All cables of a palletizing robot enter through one removable plate, which closes a 200 x 76 mm window in its cast foot against dust and splashes. From the window's centre (across, up), the foot has M5 threads at (±107, ±44) and (0, ±44.5). The plate carries a power socket at (48, 17) that needs a 65 x 35 mm opening and four M4 screws at 41.5 and 16 mm to each side; two M20 sockets at (-22, 17) and (-56, 17); and an M14 air union at (-84, 17). In the row at -21 go seven push buttons from -60 to 60 mm, each with a 10 mm sealing cap, a circuit board on four M3 studs at ±30 and ±70, and a guard on two M4 screws at ±78. Plugs are pushed in by hand. The need is 600 a year.

Almost everything here is a hole in a flat sheet, so a laser cuts it in one go, and a changed socket later costs only a new cutting file. The plate measures 228 x 102 mm with 8 mm corners. That covers the window by 14 mm at the ends and 13 mm above and below, enough for a gasket with the M5 holes in it.

I take 4 mm DC01. The thickness holds the threads for the M3 studs and M4 screws directly, more than five turns each, so these need no nuts behind the plate. It also keeps the plate stiff across the 76 mm opening when a plug is pushed home.

Between the power socket's opening and its screw threads 7 mm of steel remain. After cutting, the plate is tapped, tumbled to take off the edges, and painted. Paint and gasket alone would part it from the earthed foot, though the power socket brings in 400 V, and a chafed wire behind it could make it live. So a spot of 12 mm round the M5 hole at (107, 44) is masked against the paint on the outside. A toothed washer of 10 mm under that screw's head bites into the bare steel and earths the plate through the foot; a smear of grease keeps rust off the spot. I ask the foot's designer to keep the M5 thread at that corner free of paint too. The plate loses its earth when this screw comes out, so the power plug is pulled first.

The model, in FreeCAD:

```python
"""Connector plate."""

import FreeCAD as App
import Part
from FreeCAD import Vector

CLEARANCE = {3: 3.4, 4: 4.5, 5: 5.5, 6: 6.6, 8: 9, 10: 11, 12: 13.5}


def both(points):
    """The points and their mirror images in the first axis, in order round an outline."""
    return [*points, *[(u, -v) for u, v in reversed(points)]]


def moved(points, by):
    return [(u + by[0], v + by[1]) for u, v in points]


def oblong(width, height, radius, thickness, centre=(0, 0)):
    corner = Vector(centre[0] - width / 2, centre[1] - height / 2, 0)
    box = Part.makeBox(width, height, thickness, corner)
    return box.makeFillet(radius, [e for e in box.Edges if e.BoundBox.ZLength > thickness / 2])


PANEL_SIZE = (228, 102)
PANEL_SHEET = 4
PANEL_SCREWS = both([(-107, -44), (0, -44.5), (107, -44)])  # on the outside, 12 mm round the one at (107, 44) is masked against the paint, for the earth
POWER_AT, SIGNAL_AT, USER_AT, AIR_AT = (48, 17), (-22, 17), (-56, 17), (-84, 17)
POWER_SCREWS = moved(both([(-41.5, -16), (41.5, -16)]), POWER_AT)  # housing size 10 B: 83 x 32
POWER_CUTOUT = (65, 35)  # housing size 10 B
BUTTON_ROW, BUTTONS = -21, [-60 + 20 * k for k in range(7)]  # one for each axis, and the enabling button
BRAKE_HOLES = [(u, 0) for u in (-70, -30, 30, 70)]
GUARD_SCREWS = [(-78, 0), (78, 0)]


def bore(points, diameter, mouth, end):
    """Plain holes from mouth to end."""
    return [Part.makeCylinder(diameter / 2, end - mouth, Vector(u, v, mouth)) for u, v in points]


plate = oblong(*PANEL_SIZE, 8, PANEL_SHEET)
cutters = [oblong(*POWER_CUTOUT, 3, PANEL_SHEET, POWER_AT)]
for points, diameter in ((PANEL_SCREWS, CLEARANCE[5]), (POWER_SCREWS, 4), ([SIGNAL_AT, USER_AT], 20.4), ([AIR_AT], 14.4),
                         ([(u, BUTTON_ROW) for u in BUTTONS], 10), (moved(BRAKE_HOLES, (0, BUTTON_ROW)), 3), (moved(GUARD_SCREWS, (0, BUTTON_ROW)), 4)):
    cutters += bore(points, diameter, 0, PANEL_SHEET)

result = plate.cut(cutters)
Part.show(result)
```
